- Joins a quadcopter's removable arm to its centre frame. Datum: the arm's axis where it crosses the bracket's outer face; x outward, z up, mm.
- Frame plates lie on it at z = −15 and z = 17. In each, M2.5 screws at x = −23 and −50.5, y = ±12, enter 6 mm.
- The plates end at x = −16 (−14 on the rear arms). Anything used to release the arm must be reached beyond that edge, from above or below.
- The arm ends in a spigot 17.92 in diameter and 24 long, with a shoulder that stops on the outer face. It has an M2.5 thread on top at x = −11.
- Arm roll must be held to about 0.3°.
- Motor leads leave the spigot inward along the axis.
- Worst load: 135 N upward at x = 144.
- 800 a year.

A landing brings 24.4 N m about the middle of the plate screws. Over 32 mm of height that is 760 N at each plate, or 190 N a screw. The bracket therefore fills the whole gap and spreads its screws 27.5 mm along the arm.

It is milled from 6061-T6. The spigot sits in an 18 mm bore between two jaws. A 0.5 mm saw slit runs into a 2.4 mm slot that reaches back to x = −30, so the jaws can close. Two M3 screws at x = −11 draw them together from below, outside the plate's edge.

Clamping alone does not set the roll. A screw from above passes a short slot into the spigot's thread. The slot's upper end, 12.3 mm from the axis, stops the screw first. An M2.5 thread measures 2.38 to 2.48 mm over its crests, so a plain 2.6 mm hole would leave 0.06 to 0.11 mm of play each way, or 0.28° to 0.51°, and could miss the 0.3° by 0.2°. The slot is therefore 2.50 to 2.52 mm wide across the arm, which leaves at most 0.07 mm, or 0.33°. Along the arm it is 2.8 mm long: at least 0.16 mm each way for error in the thread's distance from the shoulder.

Inward of x = −27 only two 6 mm cheeks remain, which carry the inner plate screws. The leads run between them, and windows lighten them. Inside corners at the jaws keep a 3.3 mm cutter radius.

CAD program (CadQuery, mm):

```python
"""Root bracket. Origin: the bore's axis in the outer face. Two jaws, joined by the windowed cheeks, clamp the arm's spigot."""

import cadquery as cq

ARM_Z = 164.5
PITCH = {2: 0.4, 2.5: 0.45, 3: 0.5, 4: 0.7, 6.35: 0.706, 7: 0.75, 8: 1}
TAP_DRILL = {2: 1.6, 2.5: 2.05, 3: 2.5, 4: 3.3, 8: 7}
CLEAR = {2: 2.4, 2.2: 2.5, 2.5: 2.8, 3: 3.4, 4: 4.3}
PLATE_T, PLATE_GAP, LOWER_Z = 2, 32, 147.5
FLOOR_Z = LOWER_Z + PLATE_T
UPPER_Z = FLOOR_Z + PLATE_GAP
ROOT_W = 30
ROOT_BORE = 18
ROOT_BOSS_D = 26
ROOT_LOW, ROOT_HIGH = FLOOR_Z - ARM_Z, UPPER_Z - ARM_Z
JAW_LOW, JAW_HIGH, JAW_L = -7.5, 11, 17
CHEEK_T, CHEEK_X, GROOVE_W, GROOVE_Z = 6, -27, 16, 13
ROOT_SCREW_X, ROOT_SCREW_Y, ROOT_THREAD = (-23, -50.5), 12, 7.5
ROOT_WINDOW = [(-47, -12.5), (-27.5, -12.5), (-27.5, JAW_LOW), (-36, JAW_LOW), (-36, 14), (-47, 14)]
SLOT_X, SLOT_L, SLOT_W, SLIT_Z = -19.5, 21, 2.4, 1
SLIT_W, SLIT_L = 0.5, 11  # saw cut that lets the jaws close
NOTCHES, NOTCH = [(-21, -6.5), (-21, 11)], (5, 2.4, 0.8)  # x and z in each side; length, width, depth
PIN_HOLE = (-3, -5, 2.5, 4)  # x, z, diameter, depth
CLAMP_X, CLOCK_X, CLOCK_SEAT, CLOCK_SLOT = -11, -11, 12.3, (2.8, 2.51)  # slot: length along the arm, width (2.50 to 2.52), which holds the roll of an arm with an M2.5 screw to 0.33 degrees


def drill(points, z, d, depth):
    """Upright holes from height z; a negative depth goes down."""
    return cq.Workplane("XY", origin=(0, 0, z)).pushPoints(points).circle(d / 2).extrude(depth)


def tap(points, z, size, depth):
    """A blind thread, with the core hole two pitches deeper."""
    core = abs(depth) + 2 * PITCH[size]
    return drill(points, z, size, depth).union(drill(points, z, TAP_DRILL[size], core if depth > 0 else -core))


def root_block(front):
    """The block from x = front inward, with its two cheeks."""
    end = ROOT_SCREW_X[1]
    back = end - CHEEK_T / 2
    outer, inner = ROOT_W / 2, ROOT_W / 2 - CHEEK_T
    return (
        cq.Workplane("XY", origin=(0, 0, ROOT_LOW))
        .moveTo(front, -outer)
        .lineTo(front, outer)
        .lineTo(end, outer)
        .threePointArc((back, ROOT_SCREW_Y), (end, inner))
        .lineTo(CHEEK_X, inner)
        .lineTo(CHEEK_X, -inner)
        .lineTo(end, -inner)
        .threePointArc((back, -ROOT_SCREW_Y), (end, -outer))
        .close()
        .extrude(PLATE_GAP)
        .edges("|Z")
        .filter(lambda e: abs(e.Center().x - CHEEK_X) < 0.01)
        .fillet(5)
    )


def root_jaws():
    boss = cq.Workplane("YZ").circle(ROOT_BOSS_D / 2).extrude(-JAW_L)
    return (
        cq.Workplane("YZ")
        .center(0, (JAW_LOW + JAW_HIGH) / 2)
        .rect(ROOT_W, JAW_HIGH - JAW_LOW)
        .extrude(-JAW_L)
        .union(boss)
        .edges("|X")
        .filter(lambda e: abs(e.Center().y) < ROOT_SCREW_Y)
        .fillet(3.3)  # the cutter's radius
    )


side = ROOT_W / 2
groove = cq.Workplane("XY", origin=(-JAW_L, 0, GROOVE_Z)).box(JAW_L, GROOVE_W, ROOT_HIGH, centered=(False, True, False)).translate((-JAW_L, 0, 0))
window = cq.Workplane("XZ").polyline(ROOT_WINDOW).close().extrude(side, both=True).edges("|Y").fillet(1.7)
slot = cq.Workplane("XZ").center(SLOT_X, SLIT_Z).slot2D(SLOT_L, SLOT_W).extrude(side, both=True)
bore = cq.Workplane("YZ").circle(ROOT_BORE / 2).extrude(CHEEK_X - 5)
slit = cq.Workplane("XY", origin=(-SLIT_L / 2, 0, SLIT_Z)).box(SLIT_L, ROOT_W, SLIT_W)

bracket = (
    root_block(-JAW_L)
    .union(root_jaws())
    .cut(groove)
    .cut(window)
    .cut(slot)
    .cut(bore)
    .faces(">X")
    .edges("%CIRCLE")
    .filter(lambda e: abs(e.radius() - ROOT_BORE / 2) < 0.01)
    .chamfer(0.4)
    .cut(slit)
)

for s in (1, -1):
    face = cq.Workplane("XZ", origin=(0, s * side, 0))
    bracket = bracket.cut(face.pushPoints(NOTCHES).slot2D(*NOTCH[:2]).extrude(NOTCH[2], both=True))
    bracket = bracket.cut(face.pushPoints([PIN_HOLE[:2]]).circle(PIN_HOLE[2] / 2).extrude(s * PIN_HOLE[3]))

screws = [(x, s * ROOT_SCREW_Y) for x in ROOT_SCREW_X for s in (1, -1)]
clamps = [(CLAMP_X, s * ROOT_SCREW_Y) for s in (1, -1)]
bracket = (
    bracket.cut(tap(screws, ROOT_HIGH, 2.5, -ROOT_THREAD))
    .cut(tap(screws, ROOT_LOW, 2.5, ROOT_THREAD))
    .cut(drill(clamps, ROOT_LOW, 3, PLATE_GAP))
    .cut(drill(clamps, SLIT_Z, CLEAR[3], ROOT_LOW))
    .cut(drill(clamps, JAW_LOW, 6, ROOT_LOW))
    .cut(cq.Workplane("XY").center(CLOCK_X, 0).slot2D(*CLOCK_SLOT).extrude(ROOT_HIGH))
    .cut(drill([(CLOCK_X, 0)], CLOCK_SEAT, 5.2, ROOT_HIGH))
)

result = bracket
```
